The yoke ties the head of a twelve-channel pipette to the neck above it. Heights are from its underside, x along the row.

Four 4 mm posts end against the underside at x ±27, y ±5.1, each tapped M2.5, 5.5 mm deep. The neck enters from above on the centre line with an M8 × 0.75 thread. Its 10 mm shoulder lies 10 mm above its lower end, and that end must stand 0.5 mm below the underside to stop a moving bar.

The tip-ejecting housing slides 6 mm down until its cap lies on the yoke. The cap's ceiling is flat over a width of 14.9 mm. Two springs push it back up. They stand at x ±15, are 8 mm outside, and close solid at about 5.4 mm.

Worst load: 50 N upward on an end tip, 49.5 mm from the centre. The pipette is autoclaved at 121 °C. Plan for 3,000 a year.

Height follows from the neck: 10 mm from shoulder to end, less the 0.5 mm that must project, leaves 9.5 mm of yoke, all of it threaded.

Only the middle 44 mm has that height. The ends drop to 6 mm, so a 10 mm screw still puts 4 mm into the post, and its head stays below the plane where the cap lands. The width of 14.8 mm fits the flat part of the cap's ceiling.

The spring pockets are 8.5 mm wide and 8 mm deep. With the cap down, the springs still have 8 mm of room and do not go solid. A floor of 1.5 mm remains.

The tilting load is 50 × 49.5 = 2475 N mm. Over posts 54 mm apart, plus half the 50 N, that puts 71 N on one pair. Across the threaded hole, 71 × 27 N mm on 6.8 × 9.5 mm of metal gives about 19 MPa, low for 6061-T6.

It is milled from flat bar and anodised.

The part in CadQuery (millimetres):

```python
"""Yoke."""

import cadquery as cq

FINE_D = 8
BAR_Z = 65
BAR_H = 6
BAR_TOP = BAR_Z + BAR_H  # rests on the neck's end, clear of the yoke, so that its stop cannot tilt it
YOKE_Z, YOKE_L, YOKE_W, YOKE_H, YOKE_MIDDLE = BAR_TOP + 0.5, 62, 14.8, 9.5, 44
POST_X = 27
POST_Y = 5.1
POST_SCREW = 2.5
POSTS = [(sx * POST_X, sy * POST_Y) for sx in (-1, 1) for sy in (-1, 1)]
NECK_Z = YOKE_Z + YOKE_H
SPRING_X, SPRING_POCKET_D, SPRING_Z = 15, 8.5, NECK_Z - 8
ON = (True, True, False)

yoke = (
    cq.Workplane("XY")
    .box(YOKE_L, YOKE_W, BAR_H, centered=ON)
    .union(cq.Workplane("XY").box(YOKE_MIDDLE, YOKE_W, YOKE_H, centered=ON))
    .faces(">Z")
    .workplane(origin=(0, 0, 0))
    .hole(FINE_D)
    .faces(">Z")
    .workplane(origin=(0, 0, 0))
    .pushPoints(POSTS)
    .hole(POST_SCREW + 0.2)
    .faces(">Z")
    .workplane(origin=(0, 0, 0))
    .pushPoints([(-SPRING_X, 0), (SPRING_X, 0)])
    .hole(SPRING_POCKET_D, NECK_Z - SPRING_Z)
)

result = yoke
```
